The transfer switch's motor drive sits in a housing between two breakers. This is its upper wall, which ties the drive's tray to the base and carries the front cover. We build 3,000 a year.

Take x and y from the main shaft, height from the base's deck, in mm.

- Deck: M4 threads at (−15, 102) and (60, 102). A terminal block occupies x −67.5 to −42.5 from y 103.5 upward.
- Tray: its flange, 150 wide, has its outer face at y 91, from height 67 to 81, and is to be joined permanently.
- Breakers: they leave 166 between them up to height 97; above that there is room over their lids.
- Cover: its inner face is at y 93.5. It begins at height 99.3 and needs M3 threads at x ±85, height 105, reached from outside.

Misuse of the hand lever puts 22.5 N m on the housing; shared by four deck screws about 0.11 m from the shaft, that is 51 N each. It is indoors, at 40 °C.

With 51 N at a screw, stiffness in handling matters more than strength, so 2 mm steel DC01 is enough. At 3,000 a year the wall is cut by laser and given one bend, which saves a die. It is powder coated after being welded to the tray.

The wall is 162 mm wide, 2 mm clear of each breaker, and its inner face lies flat on the tray's flange for welding. The cover's threads at ±85 fall outside that width. Two ears therefore reach out to ±93, starting at height 98.5, which is 1.5 mm above the breakers' lids. Their 4.2 mm holes take M3 clinch nuts.

The foot turns outward, so a screwdriver reaches its two 4.5 mm holes from the front. It runs only from x −33 to 81: at full width it would hit the terminal block. Beside it a 2 mm relief frees the bend, and the rest of the wall ends 0.5 mm above the deck, so that the foot alone sets the height.

CAD program (build123d, mm):

```python
"""Housing wall."""

from math import atan2, cos, degrees, radians, sin
from build123d import *

def polar(radius, angle, origin=(0, 0)):
    return (origin[0] + radius * cos(radians(angle)), origin[1] + radius * sin(radians(angle)))


def heading(start, end):
    return degrees(atan2(end[1] - start[1], end[0] - start[0]))


SHEET = 2
BEND = 2  # inside radius
SIDES = (-1, 1)
CLEARANCE = {3: 3.4, 3.5: 3.9, 4: 4.5, 5: 5.5, 6: 6.6, 10: 11}
DECK = 23
HOUSING_W, HOUSING_H = 162, 186
HOUSING_FLANGE_X, HOUSING_FLANGE_Y = -33, 107
HOUSING_SCREWS = [(-15, 102), (60, 102)]
HOUSING_EAR_X, HOUSING_EAR_Z, HOUSING_FRONT = 93, 121.5, 136
COVER_SCREW_X, COVER_SCREW_Z = 85, 128


def outline(points):
    """A polygon of (x, y) corners; a third number rounds that corner."""
    with BuildSketch() as sketch:
        Polygon(*[p[:2] for p in points], align=None)
        for x, y, radius in (p for p in points if len(p) == 3):
            fillet(sketch.vertices().sort_by_distance((x, y, 0))[0], radius)
    return sketch.sketch


def both_sides(points):
    """The corners of a right half, followed by their mirror images."""
    return points + [(-p[0], *p[1:]) for p in reversed(points) if p[0]]


def bent(points, thickness, radius):
    """The section of a bent sheet: one face runs along the points, the metal lies on their left."""
    ways = [heading(a, b) for a, b in zip(points, points[1:])]
    near, far = [points[0]], [polar(thickness, ways[0] + 90, points[0])]
    for corner, before, after in zip(points[1:], ways, ways[1:]):
        turn = (after - before + 180) % 360 - 180
        near.append((*corner, radius + thickness * (turn > 0)))
        far.append((*polar(thickness / cos(radians(turn / 2)), before + turn / 2 + 90, corner), radius + thickness * (turn < 0)))
    return outline([*near, points[-1], polar(thickness, ways[-1] + 90, points[-1]), *reversed(far)])


def discs(places, diameter):
    with BuildSketch() as sketch:
        with Locations(*places):
            Circle(diameter / 2)
    return sketch.sketch


def across(x, sketch):
    """A sketch of y and z, at x, looking to the right."""
    return (Plane.YZ.offset(x) * sketch).faces()


CLINCH = {3: (4.2, 6.3, 1.5), 4: (5.4, 7.9, 2), 5: (6.4, 8.7, 2), 6: (8.7, 11, 4)}  # shank, body, height

inner, half = HOUSING_H / 2 - SHEET, HOUSING_W / 2
ear, top = HOUSING_EAR_Z - DECK, HOUSING_FRONT - DECK
wall = both_sides([(half, 0), (half, ear, 1), (HOUSING_EAR_X, ear, 2), (HOUSING_EAR_X, top, 3)])
flange = [(HOUSING_FLANGE_X, inner), (half, inner), (half, HOUSING_FLANGE_Y, 3), (HOUSING_FLANGE_X, HOUSING_FLANGE_Y, 3)]
with BuildPart() as housing:
    extrude(across(HOUSING_FLANGE_X, bent([(inner, 3 * SHEET), (inner, 0), (HOUSING_FLANGE_Y, 0)], SHEET, BEND)), half - HOUSING_FLANGE_X)
    extrude(outline(flange), 3 * SHEET, mode=Mode.INTERSECT)
    with BuildSketch(Plane.XZ.offset(-HOUSING_H / 2)):
        add(outline(wall))
        Rectangle(HOUSING_W, 1, mode=Mode.SUBTRACT)
        with Locations((HOUSING_FLANGE_X - SHEET, 0)):  # the bend and its relief
            Rectangle(HOUSING_W, SHEET + BEND + 1, align=Align.MIN, mode=Mode.SUBTRACT)
        add(discs([(s * COVER_SCREW_X, COVER_SCREW_Z - DECK) for s in SIDES], CLINCH[3][0]), mode=Mode.SUBTRACT)
    extrude(amount=SHEET)
    extrude(discs(HOUSING_SCREWS, CLEARANCE[4]), SHEET, mode=Mode.SUBTRACT)

result = housing.part
```
